We need the middle floor plate of a small tracked robot, 50 a year. It joins the front and rear floor plates and carries the control board's tray. Pupils must be able to see through it.

Datum: the plate's centre, x across, y forward, z = 0 at its underside.
- The two other plates lie on top of it from y = ±30 outward. Four M6 bolts join each, at x = ±16 and ±70, y = ±40.
- A 10 mm rod runs along y at x = 0, its axis at z = -4.
- The tray is held by eight M3 screws at x = ±24 and ±70, y = ±19.5.
- Wheel supports stand at the same height beyond y = ±50.5, and the tracks begin at x = ±83.5.

Load: the 3.5 kg robot is picked up by its two ends, which bends the middle with 1.8 N m. Indoor use.

The plate must be clear and flat, with plain holes, so it is 6 mm acrylic cut by laser, 154 x 100 mm. That laps each neighbour by 20 mm and stays 0.5 mm short of the wheel supports.

The rod's top stands 1 mm above the underside. A groove 8 mm wide and 1.5 mm deep, milled along the full length, clears it by 0.5 mm.

The M6 holes are 6.6 mm and come with the laser cut. The eight M3 holes, 3.4 mm, are narrow for the sheet's thickness, so they are drilled afterwards.

Two windows of 26 x 28 mm lie at x = ±51, with corners of 5 mm radius. They make the middle the weakest line: about 94 mm of full-thickness sheet is left beside the groove. 1,800 N mm on 94 x 6² / 6 = 564 mm³ is 3 MPa, without counting the rod.

CAD program (CadQuery, mm):

```python
"""Centre deck."""

import cadquery as cq

CLEAR = {2: 2.4, 2.5: 2.9, 3: 3.4, 4: 4.5, 6: 6.6}  # clearance holes
DECK_T = 6
DECK_HALF = 77
LOW_DECK_END = 50
BOLT_IN, BOLT_OUT = 16, 70
LAP_Y = 40
TRAY_WINDOW = (26, 28)
TRAY_WINDOW_X = 51
GROOVE_W, GROOVE_DEPTH = 8, 1.5  # over the rod
BOARD_HOLES = [(x, y) for x in (-70, -24, 24, 70) for y in (-19.5, 19.5)]
SIDES = (1, -1)  # right, left

LAP_BOLTS = [(s * x, y) for y in (LAP_Y, -LAP_Y) for x in (BOLT_IN, BOLT_OUT) for s in SIDES]

windows = (
    cq.Workplane("XY")
    .pushPoints([(s * TRAY_WINDOW_X, 0) for s in SIDES])
    .rect(*TRAY_WINDOW)
    .extrude(DECK_T)
    .edges("|Z")
    .fillet(5)
)

groove = cq.Workplane("XY").box(
    GROOVE_W, 2 * LOW_DECK_END, GROOVE_DEPTH, centered=(True, True, False)
)

deck = (
    cq.Workplane("XY")
    .rect(2 * DECK_HALF, 2 * LOW_DECK_END)
    .extrude(DECK_T)
    .edges("|Z")
    .fillet(4)
    .faces(">Z")
    .workplane()
    .pushPoints(LAP_BOLTS)
    .hole(CLEAR[6])
    .pushPoints(BOARD_HOLES)
    .hole(CLEAR[3])
    .cut(windows)
    .cut(groove)
)

result = deck
```
